- One of two rails on which a steel ball (31.75 mm, 131 g) rolls in a tabletop game; the player swings it sideways by its near end.
- Datum: the axis of an upright 3.5 mm hinge pin at the far end.
- The pin crosses a slot 9.5 mm high and 40 mm long with round ends, in a 12 mm wall. It stands at the wall's mid-thickness, 8.5 mm from the slot's end. The rod rests on the slot's floor.
- 440 mm from the pin, the rod rests on the edge of a second slot, also 9.5 mm high, with its floor 16 mm higher. The rod is fed in through this slot, far end first.
- That second wall's outer face is 451 mm from the pin; fingers need about 50 mm of rod beyond it.
- A glued cap, made to suit, covers the near end.
- Swing: 6° outward, 8° inward.
- Loads: 50 N across the near end without a lasting bend; 67 N pull along the rod.
- Damp hands, indoors. Quantity: 40,000 a year.

Bending at the second slot sets the diameter. With the rod ending 504 mm from the pin, 50 N acts on a 64 mm lever. In 4.5 mm bright-drawn S355 wire that gives 50 × 64 / 8.95 = 358 MPa, under the yield of about 520 MPa; 4 mm wire would reach 509 MPa, with almost nothing in hand.

The hinge eye is pressed from the wire itself, so nothing is joined on. Flattened to 8.8 × 1.8 mm, it keeps the wire's section of about 15.9 mm², and it still passes the 9.5 mm slots. A 4 mm hole gives 0.5 mm of play on the pin, and the metal beside it carries the 67 N pull at 67 / 8.64 = 7.8 MPa. The tip is trimmed to R4.4 about the hole, so no corner swings into the slot's round end. The eye is flush with the wire's underside to lie on the floor, then blends into the round over 5.4 mm.

A 0.5 mm chamfer leads the cap on. Polishing and nickel-chrome plating keep damp hands from rusting the steel.

The part in CadQuery (millimetres):

```python
"""Rod. Along +x from the eye's centre. The eye is pressed flush with the underside, and lies on the slot's floor."""

import cadquery as cq

ROD_D, ROD_L = 4.5, 504  # length from the eye's centre
ROD_CHAMFER = 0.5  # under the cap
EYE_W, EYE_T, EYE_HOLE = 8.8, 1.8, 4
EYE_R = EYE_W / 2  # the tip is trimmed round about the hole, so that no corner swings into the slot's end
EYE_FLAT, EYE_BLEND = 3, 1.2 * ROD_D  # the flat runs on past the hole's centre, then blends into the round

neck = EYE_FLAT + EYE_BLEND

# the round's seam stands 45 degrees below +y, which sets how the blend runs
blend = (
    cq.Workplane("YZ", origin=(EYE_FLAT, 0, 0))
    .moveTo(0, (EYE_T - ROD_D) / 2)
    .rect(EYE_W, EYE_T)
    .transformed(rotate=(0, 0, -45), offset=(0, 0, EYE_BLEND))
    .circle(ROD_D / 2)
    .loft()
)

rod = (
    cq.Workplane("YZ", origin=(neck, 0, 0))
    .circle(ROD_D / 2)
    .extrude(ROD_L - neck)
    .faces(">X")
    .edges()
    .chamfer(ROD_CHAMFER)
)

eye = (
    cq.Workplane("XY", origin=(0, 0, -ROD_D / 2))
    .moveTo(0, EYE_R)
    .threePointArc((-EYE_R, 0), (0, -EYE_R))
    .lineTo(EYE_FLAT, -EYE_R)
    .lineTo(EYE_FLAT, EYE_R)
    .close()
    .moveTo(0, 0)
    .circle(EYE_HOLE / 2)
    .extrude(EYE_T)
)

result = blend.union(rod).union(eye)
```
